Please design the housing section round the rear end of a servo motor's holding brake. Take its front joint face as zero; the rear joint face is at 19 mm.

In front is an 80 mm square frame with a 74 H7 register, 3.3 mm deep, and a 0.25 mm gasket. Behind is a plate that centres with four 73.97 mm lugs, 2.8 mm long, at 50°, 130°, 230° and 310° from the x axis. Four M4 screws run through from the plate to the frame at x ±21, y ±34.5 mm. The brake inside is 64 mm across, and 1.5 mm wires pass beside it.

Keep the four corners open: a long key passes there to M6 screws on a 90 mm circle, and the frame has flutes that start 26 mm from each middle plane. Your section carries 4.9 N m of brake torque and about 190 N from the rear bearing. It works in still air under a cover. We need 3,000 a year.

At 3,000 a year a die casting in A380 pays for its tool, and only the joint faces, seats and screw holes need machining. The outside continues the frame's 80 mm square and its corner flutes, with 1.1° of draft. Along the top only a strip 20 mm wide keeps the full height; the rest lies 1 mm lower.

The room inside starts at 70 mm, which leaves 3 mm round the brake for the 1.5 mm wires. It reaches further out between the screws and opens by 2° towards the rear, so that the core draws.

Four lugs, not a full ring, centre the front joint. They are turned to 73.97 mm and stand 2.8 mm high, which leaves room at the bottom of the 3.3 mm register. The casting is relieved round their feet, so turning the joint face leaves no feather edge. The rear has a 74 mm register, 3.3 mm deep, for the plate's lugs. Four 4.5 mm holes clear the M4 screws.

CAD program (CadQuery, mm):

```python
"""Brake housing."""

import math
import cadquery as cq

WIDTH = 80
HALF = WIDTH / 2
FLUTE_WALL, FLUTE_R, EDGE_R = 26, 6, 2.5  # corner flutes let a long key reach the mounting screws
FLANGE_CORNER_D = 108
BRAKE_HOUSING_L = 19
TIE_X, TIE_Y = 21, 34.5
TIE_HOLES = [(i * TIE_X, j * TIE_Y) for i, j in ((1, 1), (-1, 1), (-1, -1), (1, -1))]
TIE_CLEAR_D = 4.5
CREST, CREST_FOOT, CREST_H = 10, 13, 1  # raised strip along the top
REGISTER_D, REGISTER_L, SPIGOT_L, SPIGOT_W, SPIGOT_ANGLES = 74, 3.3, 2.8, 10, (50, 130, 230, 310)  # four lugs centre each joint
SPIGOT_D = REGISTER_D - 0.03
ROOM_D, ROOM_REACH, ROOM_WIDE, ROOM_NARROW = 70, 73, 44, 33  # the room in the castings follows their skin
STOCK = 0.5  # on the machined faces of castings
DRAFT_CORE = 2.5
LEAD_IN, CAST_R = 0.5, 0.8


def polar(r, angle):
    return r * math.cos(math.radians(angle)), r * math.sin(math.radians(angle))


def section(points):
    """A body turned about the axis, from (radius, z) corners."""
    return cq.Workplane("XZ").polyline(points).close().revolve(360, (0, 0), (0, 1))


def box_selector(x0, y0, x1, y1):
    return cq.selectors.BoxSelector((x0, y0, -1), (x1, y1, 1))


def housing_outline():
    """The square with its four corner flutes; the top is lowered on each side of the crest."""
    right = [
        (FLUTE_WALL, -HALF),
        (FLUTE_WALL, -FLUTE_WALL),
        (HALF, -FLUTE_WALL),
        (HALF, FLUTE_WALL),
        (FLUTE_WALL, FLUTE_WALL),
        (FLUTE_WALL, HALF - CREST_H),
        (CREST_FOOT, HALF - CREST_H),
        (CREST, HALF),
    ]
    left = [(-x, y) for x, y in reversed(right)]
    flutes = box_selector(-FLUTE_WALL - 1, -FLUTE_WALL - 1, FLUTE_WALL + 1, FLUTE_WALL + 1)
    crest = box_selector(-CREST_FOOT - 1, HALF - 2, CREST_FOOT + 1, HALF + 1)
    everything = box_selector(-WIDTH, -WIDTH, WIDTH, WIDTH)
    return (
        cq.Sketch()
        .polygon([*right, *left, right[0]])
        .vertices(everything - flutes - crest)
        .fillet(EDGE_R)
        .reset()
        .vertices(flutes)
        .fillet(FLUTE_R)
        .reset()
    )


def room_outline():
    """Round between the flutes, and reaching into the lobes, except where the tie screws pass."""
    return (
        cq.Sketch()
        .circle(ROOM_D / 2)
        .rect(ROOM_REACH, ROOM_WIDE)
        .rect(ROOM_NARROW, ROOM_REACH)
        .clean()
        .reset()
        .vertices(">X or <X or >Y or <Y")
        .fillet(4)
        .reset()
        .vertices(box_selector(-30, -32, 30, 32))  # where the lobes leave the circle
        .fillet(1.5)
        .reset()
    )


RELIEF_D, RELIEF = SPIGOT_D + 0.6, STOCK + 0.2


def spigot_lug(angle):
    """A lug as cast, in the relief of the front face."""
    foot = (
        cq.Sketch()
        .push([polar(ROOM_D / 2, angle)])
        .rect(SPIGOT_W, SPIGOT_W, angle=angle)
        .reset()
        .circle(SPIGOT_D / 2 + STOCK + 0.1, mode="i")
        .circle(ROOM_D / 2 + 0.1, mode="s")
        .reset()
        .vertices()
        .fillet(CAST_R)
        .reset()
    )
    return (
        cq.Workplane("XY", origin=(0, 0, RELIEF - STOCK))
        .placeSketch(foot)
        .extrude(-(SPIGOT_L + RELIEF), taper=DRAFT_CORE)
    )


OUTSIDE = FLANGE_CORNER_D / 2 + 2


def brake_housing_casting():
    """The die casting, parted at its front face."""
    length = BRAKE_HOUSING_L + 2 * STOCK
    front = cq.Workplane("XY", origin=(0, 0, -STOCK))
    casting = front.placeSketch(housing_outline()).extrude(length, taper=1.1)
    room = (
        cq.Workplane("XY", origin=(0, 0, -STOCK))
        .placeSketch(room_outline())
        .extrude(length, taper=-2)
    )
    # Sinks the cast face round the lugs, so that turning leaves no feather edge there
    relief = section([
        (0, -STOCK),
        (RELIEF_D / 2, -STOCK),
        (RELIEF_D / 2 - 0.1, RELIEF - STOCK),
        (0, RELIEF - STOCK),
    ])
    casting = casting.cut(room).cut(relief)
    for angle in SPIGOT_ANGLES:
        casting = casting.union(spigot_lug(angle))
    return casting


turned = section([
    (OUTSIDE, 0),
    # The outside of the spigot, from the seating face to its end
    (SPIGOT_D / 2, 0),
    (SPIGOT_D / 2, -(SPIGOT_L - LEAD_IN)),
    (SPIGOT_D / 2 - LEAD_IN, -SPIGOT_L),
    (0, -SPIGOT_L),
    (0, BRAKE_HOUSING_L - REGISTER_L),
    # The bore that takes a spigot, out to the seating face
    (REGISTER_D / 2, BRAKE_HOUSING_L - REGISTER_L),
    (REGISTER_D / 2, BRAKE_HOUSING_L - 0.3),
    (REGISTER_D / 2 + 0.3, BRAKE_HOUSING_L),
    (OUTSIDE, BRAKE_HOUSING_L),
])

tie_holes = (
    cq.Workplane("XY", origin=(0, 0, -5))
    .pushPoints(TIE_HOLES)
    .circle(TIE_CLEAR_D / 2)
    .extrude(BRAKE_HOUSING_L + 10)
)

result = brake_housing_casting().intersect(turned).cut(tie_holes)
```
